Carries grain to the burrs of a hand mill and turns the running burr. Stations in mm from the body's flange face, plus toward the crank.

- Barrel: 38 mm bore up to +42, rib tips at 17.5 mm radius. Grain falls in from +5 to +40.
- Bearings: 15 mm bore, +44 to +69; 10 mm bore, −31 to −51.
- Running burr: seat face at −11.9, bore 12.5, back at −19.5. Two opposite lugs, 8 wide, start 9.5 from the axis and reach 4.3 past the seat. Behind it go a 2.5 washer and a 6 mm M12 × 1.25 nut.
- Crank: hub +78.5 to +99.5; hole 14.5 at the inner face, 1:10 taper, one flat 5.2 from the axis there, leaning in 1:20 to 4.15 at the outer face. M8 nut and washer up to +110.5.
- A 6 mm ball in the front end, its tip at −47.5, takes 500 N.
- Turns clockwise seen from the crank; slides 4 mm.
- Jam: 30 N m, and 150 N sideways at +160.
- 5,000 a year.

One ductile iron casting makes flight and shaft together. It is cast lying down, and the flight's flanks slope so that it draws from the sand without a core.

The flight is left-handed, so clockwise turning drives grain toward the burrs. It is 32 mm across on an 18 mm root, with a 20 mm lead over two turns, and clears the barrel's ribs by 1.5 mm.

In a jam the flatted crank seat, taken as a 12.4 mm round, carries 66 MPa of bending (150 N × 82 mm) and 80 MPa of shear (30 N m). Journal play is 0.1 mm.

A 26 mm nose backs the burr. Its two cast pockets are 10 mm wide, with floors 7.5 mm from the axis, so the lugs touch only on their flanks. The front journal, burr seat and nose are turned in one chucking, to hold the burr square.

The crank's taper stops 3 mm short of the hub's outer face, so the nut can draw the hub tight. The ball's hole is 0.03 mm undersize and takes the ball past its middle.

The part in FreeCAD (millimetres):

```python
"""Auger shaft."""

import math
import FreeCAD as App
import Part
from FreeCAD import Vector

DRAFT = 1.5
REAR_D, JOURNAL_PLAY = 15, 0.1
GAP = 1  # as it is set
FIXED_T = 6.5
RUNNER_T = 12
CUP_DEPTH = 5.4
RUNNER_BORE = 12.5
RUNNER_PLAY = 0.04
DOG_H = 5.3
AUGER_D, ROOT_D, LEAD, TURNS, AUGER_END = 32, 18, 20, 2, 40
FLIGHT_START, FLIGHT_CREST, FLIGHT_FOOT = -5.5, 4, 8.6
NOSE_D, NOSE_L, NOSE_PLAY, POCKET_W = 26, 7, 1, 10
POCKET_FLOOR = 7.5  # from the axis; left as cast, clear of the lugs' inner corners, so that their flanks drive
FRONT_D, SHAFT_TIP = 10, -46
BALL_D, BALL_OUT, BALL_TIGHT, BALL_DRILL, BALL_POINT, CENTRE_D = 6, 1.5, 0.03, 5.8, 118, 6.4  # pressed into the tip, past its middle
CRANK_SEAT_D, CRANK_FLAT, SEAT_TAPER, SEAT_DRAW = 14.5, 5.2, 0.05, 2  # at the hub's inner face; the round tapers 1:10, the flat leans in 1:20, and the nut draws them tight
STUD = 8
WAVE_T = 0.5
WASHER_T = 2.5
BURR_NUT = 12
BURR_NUT_H = 6
HUB_AT = 78.5
HUB_L = 21
KNOB_H = 10.5
RUNNER_AT = -FIXED_T - GAP
NOSE_AT = RUNNER_AT - CUP_DEPTH + NOSE_PLAY
WASHER_AT = RUNNER_AT - RUNNER_T
BURR_NUT_AT = WASHER_AT - WASHER_T
THREAD_END = BURR_NUT_AT - BURR_NUT_H
CRANK_SEAT_END = HUB_AT + HUB_L - 3
KNOB_AT = HUB_AT + HUB_L + WAVE_T
STUD_END = KNOB_AT + KNOB_H
BALL_AT = SHAFT_TIP - BALL_OUT + BALL_D / 2
BALL_FLOOR = BALL_AT + BALL_D / 2 / math.sin(math.radians(BALL_POINT / 2))
BALL_CONE = BALL_FLOOR - BALL_DRILL / 2 / math.tan(math.radians(BALL_POINT / 2))
TAPER_AT = HUB_AT - (REAR_D - JOURNAL_PLAY - CRANK_SEAT_D) / 2 / SEAT_TAPER
SEAT_ANGLE = math.degrees(math.atan(SEAT_TAPER))


def outline(*corners):
    """A face through corners (x, z), or (x, z, radius) where they are rounded."""
    points = [Vector(corner[0], 0, corner[1]) for corner in corners]
    bends = []
    for i, (point, corner) in enumerate(zip(points, corners)):
        if len(corner) == 2:
            bends.append((point, None, point))
            continue
        radius = corner[2]
        before = (points[i - 1] - point).normalize()
        after = (points[(i + 1) % len(points)] - point).normalize()
        half = before.getAngle(after) / 2
        reach = radius / math.tan(half)
        middle = point + (before + after).normalize() * (radius / math.sin(half) - radius)
        bends.append((point + before * reach, middle, point + after * reach))
    edges = []
    for i, (start, middle, end) in enumerate(bends):
        edges.append(Part.LineSegment(bends[i - 1][2], start).toShape())
        if middle is not None:
            edges.append(Part.Arc(start, middle, end).toShape())
    return Part.Face(Part.Wire(edges))


def revolved(*corners):
    """A round body about z, from corners (r, z) or (r, z, radius)."""
    return outline(*corners).revolve(Vector(0, 0, 0), Vector(0, 0, 1), 360)


def flight():
    """Half a turn. It runs square across the parting and steeper between, so that it draws from the sand."""
    root, foot, crest = ROOT_D / 2, FLIGHT_FOOT / 2, FLIGHT_CREST / 2
    section = outline((root - 0.5, -foot - 1.7), (root + 0.9, -foot, 2), (AUGER_D / 2, -crest, 1), (AUGER_D / 2, crest, 1), (root + 0.9, foot, 2), (root - 0.5, foot + 1.7)).OuterWire
    sections = []
    for angle in range(0, 181, 15):
        rise = LEAD * (angle / 360 - math.sin(math.radians(2 * angle)) / (4 * math.pi))
        sections.append(section.rotated(Vector(0, 0, 0), Vector(0, 0, 1), -angle).translated(Vector(0, 0, rise)))
    return Part.makeLoft(sections, True, False, False, 8)


def lug_pocket():
    """The room in the auger's nose for one of the running burr's lugs."""
    height = NOSE_D / 2 - POCKET_FLOOR + 0.5
    sections = []
    for rise in (0, height):
        grow = rise * math.tan(math.radians(DRAFT))
        x, z, radius = POCKET_W / 2 + grow, DOG_H + 1.5 + grow, 2.2 + grow
        mouth = outline((-x, -z, radius), (x, -z, radius), (x, z, radius), (-x, z, radius)).OuterWire
        sections.append(mouth.translated(Vector(0, POCKET_FLOOR + rise, NOSE_AT - 1)))
    pocket = Part.makeLoft(sections, True, True)
    floor_edges = [edge for edge in pocket.Edges if edge.BoundBox.YMax < POCKET_FLOOR + 0.1]
    return pocket.makeFillet(1.5, floor_edges)


def auger(front, rear):
    """The left-hand feed screw between two ends, which are given as corners (r, z)."""
    half_turn, pocket = flight(), lug_pocket()
    shaft = revolved(*front, (NOSE_D / 2, NOSE_AT + NOSE_L, 3), (ROOT_D / 2, NOSE_AT + NOSE_L + 3, 3), *rear)
    for k in range(2 * TURNS):
        shaft = shaft.fuse(half_turn.rotated(Vector(0, 0, 0), Vector(0, 0, 1), k * 180).translated(Vector(0, 0, FLIGHT_START + k * LEAD / 2)))
    return shaft.cut(pocket).cut(pocket.rotated(Vector(0, 0, 0), Vector(0, 0, 1), 180))


def crank_seat(depth):
    """The tapered seat's radius, and its flat's distance from the axis, at a depth in the crank's hub."""
    return CRANK_SEAT_D / 2 - SEAT_TAPER * depth, CRANK_FLAT - SEAT_TAPER * depth


def burr_end():
    """Corners of the front journal, the burr nut's thread and the running burr's seat."""
    front, nut, burr = (FRONT_D - JOURNAL_PLAY) / 2, BURR_NUT / 2, (RUNNER_BORE - RUNNER_PLAY) / 2
    return [(front - 0.5, SHAFT_TIP), (front, SHAFT_TIP + 0.5), (front, THREAD_END), (nut - 0.8, THREAD_END), (nut, THREAD_END + 0.8),
            (nut, WASHER_AT + 0.5), (burr, WASHER_AT + 1), (burr, NOSE_AT)]


rear, seat, stud = (REAR_D - JOURNAL_PLAY) / 2, crank_seat(CRANK_SEAT_END - HUB_AT)[0], STUD / 2
ball, drill = (BALL_D - BALL_TIGHT) / 2, BALL_DRILL / 2
shaft = auger([(0, BALL_FLOOR), (drill, BALL_CONE), (drill, BALL_CONE - 0.5), (ball, BALL_CONE - 0.5), (ball, SHAFT_TIP + CENTRE_D / 2 - ball),
               (CENTRE_D / 2, SHAFT_TIP), *burr_end(), (NOSE_D / 2, NOSE_AT)],
              [(ROOT_D / 2, AUGER_END), (rear, AUGER_END), (rear, TAPER_AT), (seat, CRANK_SEAT_END),
               (stud, CRANK_SEAT_END), (stud, STUD_END - 1), (stud - 1, STUD_END), (0, STUD_END)])
flat = Part.makeBox(CRANK_SEAT_D, CRANK_SEAT_D, HUB_L + SEAT_DRAW, Vector(0, -CRANK_SEAT_D / 2, -SEAT_DRAW))
flat = flat.rotated(Vector(0, 0, 0), Vector(0, 1, 0), -SEAT_ANGLE).translated(Vector(CRANK_FLAT, 0, HUB_AT))

result = shaft.cut(flat)
Part.show(result)
```
